Our rail carriage is driven by a pinion on an upright gearbox. Design the piece that carries the gearbox and lets the fitter set the mesh with the rack, ±1.5 mm, and then hold it against 12 kN.

Datum: pinion axis, y toward the rack, z = 0 on the milled seat of the carriage.
- Gearbox: 142 mm square flange, pilot 130 mm, four M10 screws on a 165 mm circle that reach 20 mm below the flange. The flange must sit at z = 20 to 23.5, or the pinion misses part of the rack.
- A fixed block with its face at y = -132 can take an adjusting push.
- Keep clear of a sensor with a 24 mm nut at x = 108, y = 63, of screw heads beyond y = 88, of a lubricator left of x = -114, and of a gusset on the carriage that reaches in to x = -83 between y = 34 and 47.

200 a year, dusty air.

The mesh is only as square as the two faces between carriage and gearbox, so I start from 25.4 mm S355 plate, plasma-cut, and mill both sides down to 22 mm. That sets the pinion's height and holds the full 20 mm of M10 thread. The 130 mm pilot bore and the threads are cut in the same setting as the gearbox face.

Four 15 mm holes for M12 bolts give the ±1.5 mm. They sit at x = ±87, where their washers clear the flange. At about 60 kN and a friction of 0.12, each holds 7.2 kN. The 12 kN acts at the teeth, 85 mm ahead of the bolts' centre: that is 3 kN a bolt, and 2.6 kN more from the twist of 1.02 kN m, so at most 5.6 kN against the 7.2.

An M10 thread in the rear edge takes a jack screw, which is turned out against the block. The plate is 208 mm wide at the bolts but steps in to 148 mm beyond y = 22; at full width it would hit the sensor on one side and the gusset on the other.

The model, in FreeCAD:

```python
"""Drive plate."""

import math
import FreeCAD as App
import Part
from FreeCAD import Vector

UP, LEFT = Vector(0, 0, 1), Vector(0, 1, 0)

PITCH = {10: 1.5}
EDGE_BREAK = 0.25
GEARBOX_SPIGOT, GEARBOX_BOLT_CIRCLE, GEARBOX_SCREW = 130, 165, 10  # IEC 60072 flange FF165
DRIVE_PLATE = [(104, -112, 8), (104, 22, 6), (74, 22, 6), (74, 74, 12)]
DRIVE_PLATE_T = 22
DRIVE_PLAY = 1.5


def polar(r, degrees):
    return r * math.cos(math.radians(degrees)), r * math.sin(math.radians(degrees))


def outline(corners):
    """A closed outline through corners (x, y, radius)."""
    points, bends = [Vector(x, y, 0) for x, y, r in corners], []
    for k, (p, c) in enumerate(zip(points, corners)):
        u = (points[k - 1] - p).normalize()
        v = (points[(k + 1) % len(points)] - p).normalize()
        r, half = c[2], u.getAngle(v) / 2
        bends.append((p + u * (r / math.tan(half)),
                      p + (u + v).normalize() * (r / math.sin(half) - r),
                      p + v * (r / math.tan(half))))
    edges = []
    for before, bend in zip(bends[-1:] + bends, bends):
        edges.append(Part.LineSegment(before[-1], bend[0]).toShape())
        edges.append(Part.Arc(*bend).toShape())
    return Part.Face(Part.Wire(edges))


def mirrored(half):
    """An outline that is symmetric about "y", from the corners of one half."""
    return half + [(-x, y, r) for x, y, r in half[::-1]]


plate = outline(mirrored(DRIVE_PLATE)).extrude(UP * DRIVE_PLATE_T)
rims = [e for e in plate.Edges if abs(e.CenterOfMass.z - DRIVE_PLATE_T / 2) > 1]
plate = plate.makeChamfer(EDGE_BREAK, rims)

# a pilot bore has a lead-in of 1
r = GEARBOX_SPIGOT / 2
cuts = [Part.makeCylinder(r, DRIVE_PLATE_T - 1),
        Part.makeCone(r, r + 1.5, 1.5, Vector(0, 0, DRIVE_PLATE_T - 1))]

# gearbox screws, threads through the plate
for k in range(4):
    x, y = polar(GEARBOX_BOLT_CIRCLE / 2, 45 + 90 * k)
    cuts.append(Part.makeCylinder(GEARBOX_SCREW / 2, DRIVE_PLATE_T, Vector(x, y, 0)))

# drive bolts
for x in (-87, 87):
    for y in (-90, 0):
        cuts.append(Part.makeCylinder(12 / 2 + DRIVE_PLAY, DRIVE_PLATE_T, Vector(x, y, 0)))

# jack screw: a blind thread is drilled 3 pitches deeper
jack = Vector(0, DRIVE_PLATE[0][1], 12)
d, depth = 10, 19
core, deep = (d - PITCH[d]) / 2, depth + 3 * PITCH[d]
cuts += [Part.makeCylinder(d / 2, depth, jack, LEFT),
         Part.makeCylinder(core, deep, jack, LEFT),
         Part.makeCone(core, 0, 0.6 * core, jack + LEFT * deep, LEFT)]

for cutter in cuts:
    plate = plate.cut(cutter)

result = plate.removeSplitter()
Part.show(result)
```
